We need the lowest figure wheel of a pipette's volume counter. It is driven by a 2 mm steel axle, knurled where the wheel grips it. One turn is 2 µL, and the window must read in steps of 0.2 µL.

Heights are from the shelf under the wheel. The next wheel starts at 6 mm and turns freely about the same axis. A carry pinion stands 7 mm from that axis: module 0.5, eight teeth. Between 4.0 and 5.05 mm only every second tooth is there; above that, all eight. At each whole microlitre the wheel must turn the pinion a quarter turn, and in between it must keep it from turning. The lens is 7 mm in front of the axis; seen from above, the pinion stands 131° anticlockwise from it.

Loads are light. The counter is steamed at 121 °C. 10,000 a year.

One turn covers 2 µL in ten steps, so the drum bears 0, 2, 4, 6, 8 twice, 36° apart. At 11.6 mm diameter each figure gets 3.6 mm of arc on a band 3 mm high.

Above the drum a 10.6 mm disc, from 4.0 to 4.9 mm, faces the pinion's long teeth and locks them. Two opposite notches let them pass. At each notch a pair of teeth moves the pinion two teeth, which is the quarter turn. These teeth end at 5.85 mm, clear of the next wheel. A ring of twenty teeth lies under the drum.

The wheel is moulded in PVDF, which bears the steam. Its 1.97 mm bore presses onto the knurl. A groove round the hub keeps the walls more even. The mould parts at the drum's upper edge, so no line crosses the pad-printed figures, and the gate sits in a pocket underneath, where its stub cannot rub on the shelf.

CAD program (build123d, mm):

```python
"""Tenths wheel."""

from math import acos, cos, degrees, pi, radians, sin, tan
from build123d import *

UP = (Align.CENTER, Align.CENTER, Align.MIN)
CUT, KEEP = Mode.SUBTRACT, Mode.INTERSECT
MODULE = 0.5
DRIVE_TEETH = 30
WHEEL_TEETH = 20
PINION_TEETH = 8
COUNTER = Vector(12.5, 0)
DRIVE_CENTRES, CARRY_CENTRES = MODULE * (DRIVE_TEETH + PINION_TEETH) / 2, MODULE * (WHEEL_TEETH + PINION_TEETH) / 2
DRIVE_ANGLE = degrees(acos((COUNTER.X ** 2 + DRIVE_CENTRES ** 2 - CARRY_CENTRES ** 2) / (2 * COUNTER.X * DRIVE_CENTRES)))
PINIONS = Vector(DRIVE_CENTRES, 0).rotate(Axis.Z, DRIVE_ANGLE)
PINION_ANGLE = (PINIONS - COUNTER).get_angle(COUNTER)
WHEEL_H = 6
DRUM_D = 11.6
DRUM_Z = 1
DISC_Z = 4
CARRY_Z = 4.9
WHEEL_GATE = Vector(0, 3.3, 0.6)
AXLE_STEPS = [(2, 8), (2.5, 28.3), (3, 40.8), (4.8, 41.8)]  # diameter, up to


def turned(*points, mode=Mode.ADD):
    """Revolves an outline of (radius, height) about z."""
    with BuildSketch(Plane.XZ) as outline:
        Polygon(*points, align=None)
    return revolve(outline.sketch, Axis.Z, mode=mode)


def gear(teeth, addendum=1.0, keep=None, shift=0, gap_at=0, thin=0.07):
    """A 20 degree involute outline with a gap at that angle; thin: backlash; keep: the teeth that are there."""
    pitch = MODULE * teeth / 2
    base, root, tip = pitch * cos(radians(20)), pitch + (shift - 1.25) * MODULE, pitch + (shift + addendum) * MODULE
    involute = lambda r: tan(acos(base / r)) - acos(base / r)
    half = lambda r: ((pi / 2 + 2 * shift * tan(radians(20))) * MODULE - thin) / (2 * pitch) + involute(pitch) - involute(max(r, base))
    start = max(base, root)
    flank = [(r * cos(half(r)), r * sin(half(r))) for r in (root - 0.2, start, (start + tip) / 2, tip)]
    other = [(x, -y) for x, y in flank]
    with BuildSketch() as tooth:
        with BuildLine():
            Polyline(flank[1], flank[0], other[0], other[1])
            ThreePointArc(*other[1:])
            Line(other[3], flank[3])
            ThreePointArc(*flank[:0:-1])
        make_face()
    with BuildSketch() as outline:
        Circle(root)
        add([tooth.sketch.rotate(Axis.Z, gap_at + (k + 0.5) * 360 / teeth) for k in keep or range(teeth)])
    return outline.sketch


bore = AXLE_STEPS[0][0] - 0.03
carries = 2

disc = MODULE * (WHEEL_TEETH / 2 + 0.6)
with BuildPart() as p:
    with BuildSketch(Plane.XY.offset(DRUM_Z)):
        add(gear(WHEEL_TEETH, 0.8))
    extrude(amount=0.1 - DRUM_Z)
    with BuildSketch(Plane.XY.offset(DRUM_Z)):
        Circle(DRUM_D / 2)
    extrude(amount=DISC_Z - DRUM_Z)
    with BuildSketch(Plane.XY.offset(DISC_Z)):
        Circle(disc)
        with PolarLocations(0, carries):
            Polygon((3, 0), (4, -0.65), (6, -0.95), (6, 0.95), (4, 0.65), align=None, mode=CUT)
    extrude(amount=CARRY_Z - DISC_Z)
    with BuildSketch(Plane.XY.offset(DISC_Z)):
        add(gear(WHEEL_TEETH, 0.8, keep=[k * WHEEL_TEETH // carries + side for k in range(carries) for side in (-1, 0)], thin=0.2))
        Circle(disc, mode=KEEP)
    extrude(amount=WHEEL_H - DISC_Z - 0.15)
    Cylinder(2.4, WHEEL_H, align=UP)
    turned((2.45, 1.8), (3.4, 1.8), (3.5, WHEEL_H), (2.3, WHEEL_H), mode=CUT)
    with BuildSketch(Plane.XY.offset(DRUM_Z)):
        with PolarLocations(DRUM_D / 2, 10, -18 - PINION_ANGLE):
            Rectangle(0.3, 0.3, rotation=45)
    extrude(amount=0.4, mode=CUT)
    with BuildSketch(Plane(WHEEL_GATE)):
        Circle(0.7)
    extrude(amount=-1, mode=CUT)
    Hole(bore / 2)

result = p.part
```
